The left lift cylinder of a forklift mast needs a cover that people can touch safely and that also holds the edge of a clear guard. Datum: rear face of the mast rail (x = 0), its outer side face (y = 0, inward positive), top of the lower cross-tie (z = 0).

- An upper tie begins at z = 1,020.
- Cylinder axis at x = 96, y = 56: barrel 50 across, head 62 from z = 977 up, with a breather reaching x = 132.
- Mounting bars lie with their faces at y = 3, with M6 threads at x = 28, 73 and 118, z = 8 and 898, and one at x = 28, z = 986 that a hood shares.
- The guard lies flat at x = 144, fixed at y = 59, z = 125, 533 and 941.
- Cables climb inside from y = 105 inward.
- Occasional knocks, no working load.
- 200 a year.

Two faces are needed: one closes the side and one carries the guard. A single bend in 3 mm DC01 sheet gives both. The sheet is laser-cut with all its holes, bent once to a 3 mm inner radius and coated.

The side face lies flush with the rail's outer face. It starts 3 mm behind the rail and runs back to the guard's plane at 144. The rear face turns inward to y = 81, which covers the guard's fixing line by 22 mm and stays 24 short of the cables. Inside, the cylinder head keeps 14 mm to the rear face and the breather 9.

The height is 1,018, from 1 mm above the lower tie to 1 mm below the upper one. With 1 mm more, the top edge would lie on the upper tie and leave no gap for the coating and the tolerance of the welded mast. Seven 6.6 mm holes take the side screws, the top one shared with the hood. Three 7 mm holes in the rear face are for M5 weld nuts, because nobody can reach behind it once it is mounted. The usual 5.5 mm screw hole would be 1.5 too small for the collar of a hexagon weld nut (DIN 929), which needs 7 mm at M5.

The part in FreeCAD (millimetres):

```python
"""Mast column left.

Drawn in the truck's coordinates: the brief's datum lies at (89, -331, 875), and the axes point the same way.
"""

import math
import FreeCAD as App
import Part
from FreeCAD import Vector

SIDES = LEFT, RIGHT = -1, 1
AFT = Vector(1, 0, 0)
CLEAR = {3: 3.4, 4: 4.5, 5: 5.5, 6: 6.6, 8: 9, 10: 11, 12: 13.5, 16: 17.5, 20: 22}
SHEET = 3
SLAB = 25
EDGE_BREAK = 0.3  # pieces too long to tumble have the cut edges that a hand meets brushed round; drawn as a chamfer
MAST_Y = 331
TOP_TIE_Z = 1895
COLUMN_X, COLUMN_Z, COLUMN_RETURN = (92, 233), (876, TOP_TIE_Z - 1), 250  # 1 clear of the tie at either end
COLUMN_BAR_ZS = (883, 1773, 1861)
COLUMN_SCREW_XS = (117, 162, 207)
GUARD_SCREW_Y = 272
GUARD_SCREW_ZS = (1000, 1408, 1816)
GUARD_NUT_HOLE = 7  # for the collar of an M5 weld nut (DIN 929)
HOOD_SCREWS = [(COLUMN_SCREW_XS[0], COLUMN_BAR_ZS[2]), (262, TOP_TIE_Z + SLAB / 2)]


def band(x_end, x, y, y_end, z, t, radius):
    """The section of a bent sheet: its outer face runs from x_end to the corner (x, y) and on to y_end, with this inner radius."""
    sx = math.copysign(1, x - x_end)
    sy = math.copysign(1, y - y_end)
    centre = Vector(x - sx * (radius + t), y - sy * (radius + t), z)

    def face_line(r):
        start = centre + Vector(0, sy * r, 0)
        crown = centre + Vector(sx * r, sy * r, 0) * math.sqrt(0.5)
        end = centre + Vector(sx * r, 0, 0)
        return Vector(x_end, start.y, z), start, crown, end, Vector(end.x, y_end, z)

    a, b, c, d, e = face_line(radius + t)
    f, g, h, i, j = face_line(radius)
    return Part.Face(Part.Wire([
        Part.LineSegment(a, b).toShape(),
        Part.Arc(b, c, d).toShape(),
        Part.LineSegment(d, e).toShape(),
        Part.LineSegment(e, j).toShape(),
        Part.LineSegment(j, i).toShape(),
        Part.Arc(i, h, g).toShape(),
        Part.LineSegment(g, f).toShape(),
        Part.LineSegment(f, a).toShape(),
    ]))


def holes(points, way, d, depth):
    """Holes into a face that looks along way."""
    return [Part.makeCylinder(d / 2, depth, Vector(*p), way * -1) for p in points]


def break_edges(part, t, size):
    """Chamfers the outline of a sheet t thick, on both of its faces."""
    edges = []
    for edge in part.Edges:
        c = edge.CenterOfMass
        on_cut_face = (
            min(abs(c.z - z) for z in COLUMN_Z) < 1e-4
            or abs(c.x - COLUMN_X[0]) < 1e-4
            or abs(c.y - side * COLUMN_RETURN) < 1e-4
        )
        # the edges as long as the sheet is thick run across it
        if on_cut_face and edge.Length > t + 0.1:
            edges.append(edge)
    return part.makeChamfer(size, edges)


def across(side):
    return Vector(0, side, 0)


side = LEFT

section = band(COLUMN_X[0], COLUMN_X[1], side * MAST_Y, side * COLUMN_RETURN, COLUMN_Z[0], SHEET, SHEET)
part = section.extrude(Vector(0, 0, COLUMN_Z[1] - COLUMN_Z[0]))
part = part.cut(
    holes([(x, side * MAST_Y, z) for x in COLUMN_SCREW_XS for z in COLUMN_BAR_ZS[:2]] + [(HOOD_SCREWS[0][0], side * MAST_Y, HOOD_SCREWS[0][1])], across(side), CLEAR[6], SHEET)
    + holes([(COLUMN_X[1], side * GUARD_SCREW_Y, z) for z in GUARD_SCREW_ZS], AFT, GUARD_NUT_HOLE, SHEET)
)
part = break_edges(part, SHEET, EDGE_BREAK)

result = part
Part.show(result)
```
